On top of a robot's arm, a flexible conduit with twelve cables and air tubes ends at a sheet bracket. Your part anchors the conduit there and holds the rubber grip that takes the lines' pull.

Datum: the bracket's top face, on the conduit's axis. The bracket is 4 mm thick, with a 48 mm hole and four M4 threads on Ø56. Above, a bought swivel fitting, Ø44, screws on by 13 mm with an M40 × 1.5 female thread; the screws must remain accessible beside it. Below, the grip is Ø42, 15 mm deep, with a Ø46 lip, and is pushed in from underneath, with its lip 30 mm below the datum. In the conduit the lines form a bundle 29.5 mm across; in the grip they spread to 37 mm.

It is indoors and moves with the arm. One per robot, 300 robots a year.

The part is a flanged sleeve on one axis, turned from 6061-T6 bar.

The flange lies on the bracket: Ø63 × 4 mm, just wide enough for M4 heads on Ø56. These stay 2.5 mm clear of the Ø44 swivel, so a key reaches them with the conduit on. Above it stands an M40 × 1.5 stub, 14 mm long. The swivel takes 13 mm of it and so stops 1 mm above the flange.

Below, a Ø47.5 skirt passes the 48 mm hole and locates the part. It reaches 30 mm down, where the grip's lip bears on its end. The skirt is bored to Ø42 for the grip, which leaves a wall of 2.75 mm.

The upper bore is 30 mm, for the 29.5 mm bundle. Between the two bores a cone lets the lines spread from the conduit to the grip without crossing a step. The top mouth is chamfered for the same reason.

The model, in build123d:

```python
"""Conduit socket."""

import math
from dataclasses import dataclass
from build123d import *

LEAD_IN = 0.5
PITCH = {3: 0.5, 4: 0.7, 5: 0.8, 6: 1, 8: 1.25, 10: 1.5, 12: 1.75}
CLEAR = {3: 3.4, 4: 4.5, 5: 5.5, 6: 6.6, 8: 9, 10: 11}
COUNTERBORE = {4: 8, 5: 10, 6: 11, 8: 14, 10: 18}
BRACKET_WAY = 48
CONDUIT_BORE = 30
GRIP = (42, 15)
RISER_RELIEF = (3.15, 1.1)
STUB = (40, 1.5, 14)
SOCKET_FLANGE = (63, 4)
SOCKET_SKIRT = 30
SOCKET_PCD = 56


def ring(d, count, start=0, at=(0, 0)):
    return [(at[0] + d / 2 * math.cos(a), at[1] + d / 2 * math.sin(a)) for a in (math.radians(start + 360 * k / count) for k in range(count))]


def facing(point, way):
    """A place on a face, its z pointing out of the metal."""
    return Plane(origin=point, z_dir=way).location


def below(z, points=((0, 0),)):
    return [facing((x, y, z), (0, 0, -1)) for x, y in points]


@dataclass(frozen=True)
class Holes:
    """Like holes. kind: drill, tap, ream, spot (a flat floor), recess (milled) or seat (H7, with a lead-in).
    head: a counterbore's diameter and depth, or a countersink's diameter alone."""
    kind: str
    d: float
    depth: float
    places: list
    through: bool = False
    head: tuple = ()
    fine: float = 0

    @property
    def pitch(self):
        return self.fine or PITCH[self.d]

    @property
    def drilled(self):
        """Diameter and depth of the drill that goes ahead."""
        if self.kind == "tap":
            return round(self.d - self.pitch + 0.01, 1), self.depth + 3 * self.pitch
        return (self.d - 0.15, self.depth + 1.5) if self.kind == "ream" else (self.d, self.depth)

    def seats(self, lift=0):
        """Where the heads of the screws bear."""
        return [place * Pos(0, 0, lift - (self.head[1] if len(self.head) == 2 else 0)) for place in self.places]

    def profile(self):
        r, end = self.d / 2, -self.depth - (1 if self.through else 0)
        if len(self.head) == 2:
            mouth = [(self.head[0] / 2, 2), (self.head[0] / 2, -self.head[1]), (r, -self.head[1])]
        elif self.head or self.kind == "seat":
            wide = self.head[0] / 2 if self.head else r + LEAD_IN
            mouth = [(wide, 0), (r, r - wide)]
        else:
            mouth = [(r, 2)]
        floor = [(r, end), (0, end)]
        if self.kind in ("drill", "tap", "ream") and not self.through:
            core, deep = self.drilled[0] / 2, -self.drilled[1]
            floor = [(r, end)] + ([(core, end), (core, deep)] if core < r else []) + [(0, deep - core * math.tan(math.radians(20)))]
        return [(0, mouth[0][1])] + mouth + floor


def screw_holes(size, depth, places, sunk=0):
    return Holes("drill", CLEAR[size], depth, places, True, (COUNTERBORE[size], sunk) if sunk else ())


def outline(points, plane=Plane.XZ):
    """A closed half section or profile, to revolve or extrude."""
    return Face(Wire.make_polygon([plane.from_local_coords(point) for point in points]))


def cut_holes(*groups):
    for holes in groups:
        cutter = Solid.revolve(outline(holes.profile()), 360, Axis.Z)
        add([cutter.moved(place) for place in holes.places], mode=Mode.SUBTRACT)


def turned(outside, inside, *holes):
    with BuildPart() as piece:
        revolve(outline(outside + inside), Axis.Z)
        cut_holes(*holes)
    return piece.part


def stub_section(top):
    """The outside of a threaded stub, rising from its relief, and its bore's mouth, falling."""
    r, bore, root, (relief, sunk) = STUB[0] / 2, CONDUIT_BORE / 2, top - STUB[2], RISER_RELIEF
    return [(r - sunk, root), (r - sunk, root + relief), (r, root + relief), (r, top - 1), (r - 1, top)], [(bore + 1, top), (bore, top - 1)]


SOCKET_H, SKIRT_R = SOCKET_FLANGE[1] + STUB[2], BRACKET_WAY / 2 - 0.25
SOCKET_OUTSIDE = [(SKIRT_R - LEAD_IN, -SOCKET_SKIRT), (SKIRT_R, LEAD_IN - SOCKET_SKIRT), (SKIRT_R, 0), (SOCKET_FLANGE[0] / 2, 0), (SOCKET_FLANGE[0] / 2, SOCKET_FLANGE[1]), *stub_section(SOCKET_H)[0]]
SOCKET_INSIDE = [*stub_section(SOCKET_H)[1], (CONDUIT_BORE / 2, 3), (GRIP[0] / 2, -3), (GRIP[0] / 2, -SOCKET_SKIRT)]
SOCKET_HOLES = screw_holes(4, SOCKET_FLANGE[1], below(0, ring(SOCKET_PCD, 4, 45)))

result = turned(SOCKET_OUTSIDE, SOCKET_INSIDE, SOCKET_HOLES)
```
